A hand lever at the corner of a server blade pushes it into its connectors. We need the pin on which it turns.

Heights are from the underside of the blade. The floor is 1 mm galvanised steel, and nothing may stand proud beneath it. A 1 mm top sheet has its lower face at 44 mm. An M3 countersunk screw comes down through that sheet, reaches 39 mm, and must hold the sheet to the pin.

The lever has two 4.6 mm bores, from 1.15 to 6.5 mm and from 39.4 to 43.85 mm. Between them, a spring coil of 5 mm bore surrounds the pin. The lever swings 60°, a few times a year.

If the blade jams, 735 N acts across the pin, and either bore may take all of it. The air is dry and indoor. Yearly need: 10,000.

The bores set the diameter: 4.5 mm runs free in them and inside the coil. The pin is cold-headed from C10C steel, which is soft enough to peen, and zinc-plated.

At the bottom a 3.5 mm tail passes through the floor and is peened into a countersink, flush with the underside. The 0.5 mm shoulder above it seats on the floor and sets the height, so the top end meets the upper sheet at 44 mm. There an M3 thread, 7.5 mm deep, takes the screw with room below its tip.

The thread leaves a wall of only 0.75 mm, so I check that section. With all 735 N on the upper bore, 2.4 mm below the sheet, the bending moment is about 1,670 N mm. The hollow section's modulus is 7.2 mm³, which gives 232 MPa. With all of it on the lower bore, 3.3 mm above the middle of the floor, the moment is about 2,250 N mm. The pin is solid there, with a modulus of 8.95 mm³, and sees more: about 250 MPa. Cold-drawn C10C yields at about 300 MPa, so the pin holds; annealed, it yields at about 200 MPa and would bend. The wire must therefore be drawn, and the pins not annealed after heading. The load stays near a support, and that is why so slim a pin will do. A 0.2 mm chamfer leads the lever on.

CAD program (FreeCAD, mm):

```python
"""Pivot pin, drawn upside down: the blade's underside is at z = 0, the pin's top end at z = -44."""

import FreeCAD as App
import Part
from FreeCAD import Vector

T = 1
HEIGHT = 45
CEILING = HEIGHT - T
TAP = 3
SHOULDER_STEP, PEEN, PIN_TIP = 0.5, 0.5, 1  # riveted pins' shoulder, head and cone
TAP_DEEP = 7.5
PIVOT_D = 4.5
PIVOT_PIN = (PIVOT_D, CEILING, 0.2)  # diameter, length and chamfer


def turned(*profile):
    """Solid of revolution about z from (radius, z) points."""
    points = [Vector(r, 0, z) for r, z in profile]
    face = Part.Face(Part.makePolygon(points + points[:1]))
    return face.revolve(Vector(0, 0, 0), Vector(0, 0, 1), 360)


def pin_seat(d):
    """The countersink into which a pin's tail is peened."""
    tail = d - 2 * SHOULDER_STEP
    return tail + 2 * PEEN, tail, PEEN


def pin_profile(d, length, tip=PIN_TIP, peened=True):
    """Shoulder pin toward -z; its tail passes the sheet and is peened flush with z = 0."""
    head, tail = (size / 2 for size in pin_seat(d)[:2])
    proud = PEEN * ((head**2 + head * tail + tail**2) / (3 * tail**2) - 1)
    end = [(tail, -PEEN), (head, 0), (0, 0)] if peened else [(tail, proud), (0, proud)]
    return [(0, -length), (d / 2 - tip, -length), (d / 2, tip - length), (d / 2, -T), (tail, -T), *end]


peened = True

tap = Part.makeCylinder(TAP / 2, TAP_DEEP, Vector(0, 0, -CEILING))
pin = turned(*pin_profile(*PIVOT_PIN, peened)).cut(tap)

result = pin
Part.show(result)
```
